On a fishing rod's reel seat, one end of the reel's foot is held by a hood that slides along the seat, driven by a nut. The datum is the nut's front face; forward is toward the reel. The nut turns but the hood must not, and the nut has to both push and pull it over 50 mm. The nut ends in a flange 32.6 mm across and 1.8 mm thick, with a groove behind it 30.8 mm across and 1.1 mm wide. The seat is 28 mm across, with a bed of 13.25 mm radius on the reel's side. Opposite the reel it has a lengthwise groove, 2.65 mm in radius and centred 15.8 mm off the axis. The foot's toe is hollow underneath to sit on the bed, 12 to 16 mm wide, 1.4 to 2 mm thick and must be held without rattle. Expect rain and grit, and 50,000 a year.

One thin shell has to clamp, slide and hang on the nut. I deep-draw it from 0.5 mm stainless 304 as a stepped cup and trim off the bottom.

The barrel has a 28.6 mm bore, 0.3 mm clear of the seat except at its slightly turned-in front edge, and is 17 mm long. On the reel's side a pocket opens 3.15 mm over the bed at the mouth, and its roof falls at 8 degrees to about 1 mm. A toe of any thickness from 1.4 to 2 mm therefore wedges somewhere along it.

Opposite, a rib 2.5 mm in radius is drawn inward. It runs in the seat's groove with 0.15 mm of clearance and stops the hood turning.

At the rear a wider skirt, 33.2 mm in bore, goes over the nut's flange. Its rim is rolled in to 31.4 mm behind the flange once the nut is in place. It catches 0.6 mm all round, so the nut turns freely and still pulls the hood back. The same stroke flares the pocket.

The model, in FreeCAD:

```python
"""Sliding hood."""

from math import radians, sqrt, tan
import FreeCAD as App
import Part
from FreeCAD import Vector

CORNER = 2  # inside radius of a drawn cup, in thicknesses
HOOD_T, HOOD_BORE, HOOD_L = 0.5, 28.6, 17
POCKET_R = 12.5
POCKET_X = 3.9
POCKET_SLOPE, POCKET_L = 8, 15.3  # the pocket's roof falls to 1 over the bed, and wedges the toe down on it
KEY_R = 2.5
KEY_X = -15.8
KEY_L = 12
SKIRT_BORE, SKIRT_L, STEP_R = 33.2, 2.6, 0.5
LIP_BORE, LIP_BEND = 31.4, 0.3


def revolved(*corners):
    """A round body from its square corners: (radius, height) or (radius, height, fillet)."""
    points = [Vector(corner[0], 0, corner[1]) for corner in corners]
    points.append(points[0])
    edges = []
    last = points[0]
    for i, corner in enumerate(corners[1:], 1):
        point = points[i]
        if len(corner) == 3:
            back = (points[i - 1] - point).normalize() * corner[2]
            ahead = (points[i + 1] - point).normalize() * corner[2]
            middle = point + (back + ahead) * (1 - sqrt(0.5))
            edges.append(Part.LineSegment(last, point + back).toShape())
            edges.append(Part.Arc(point + back, middle, point + ahead).toShape())
            last = point + ahead
        else:
            edges.append(Part.LineSegment(last, point).toShape())
            last = point
    edges.append(Part.LineSegment(last, points[0]).toShape())
    return Part.Face(Part.Wire(edges)).revolve(Vector(0, 0, 0), Vector(0, 0, 1), 360)


def pocket(skin, mouth_z, inward):
    """The wedge-shaped room for a toe of the reel's foot, from a hood's mouth inward (1 or -1 along z)."""
    mouth = Part.Circle(Vector(POCKET_X, 0, mouth_z), Vector(0, 0, 1), POCKET_R + skin).toShape()
    path = Vector(-POCKET_L * tan(radians(POCKET_SLOPE)), 0, inward * POCKET_L)
    return Part.Face(Part.Wire(mouth)).extrude(path)


def sliding_hood_form(skin, skirt_l, flared=False):
    """Skirt, step and barrel with its key and, once flared, its pocket; z = 0 is the face that the nut pushes on."""
    skirt, r, key = SKIRT_BORE / 2 + skin, HOOD_BORE / 2 + skin, KEY_R - skin
    top, corner = HOOD_L + HOOD_T + skin, CORNER * HOOD_T + skin
    form = revolved((0, -skirt_l), (skirt, -skirt_l), (skirt, skin, STEP_R + skin),
                    (r, skin, STEP_R + HOOD_T - skin), (r, top, corner), (0, top))
    if flared:
        form = form.fuse(pocket(skin, HOOD_L, -1))
    keyway = revolved((0, -key), (key, -key, key - 0.1), (key, HOOD_L), (0, HOOD_L))
    return form.cut(keyway.translated(Vector(KEY_X, 0, HOOD_L - KEY_L)))


def sliding_hood_shell(skirt_l, flared=False):
    above = Part.makeCylinder(SKIRT_BORE, HOOD_L, Vector(0, 0, HOOD_L))
    return (
        sliding_hood_form(HOOD_T, skirt_l, flared)
        .cut(sliding_hood_form(0, skirt_l, flared))
        .cut(above)
    )


r, lip, face = SKIRT_BORE / 2, LIP_BORE / 2, HOOD_T - SKIRT_L
hood = sliding_hood_shell(SKIRT_L - 1, flared=True).fuse(
    revolved((lip, -SKIRT_L), (r + HOOD_T, -SKIRT_L, LIP_BEND + HOOD_T), (r + HOOD_T, 1 - SKIRT_L),
             (r, 1 - SKIRT_L), (r, face, LIP_BEND), (lip, face))  # the rolled rim
)

result = hood.removeSplitter()
Part.show(result)
```
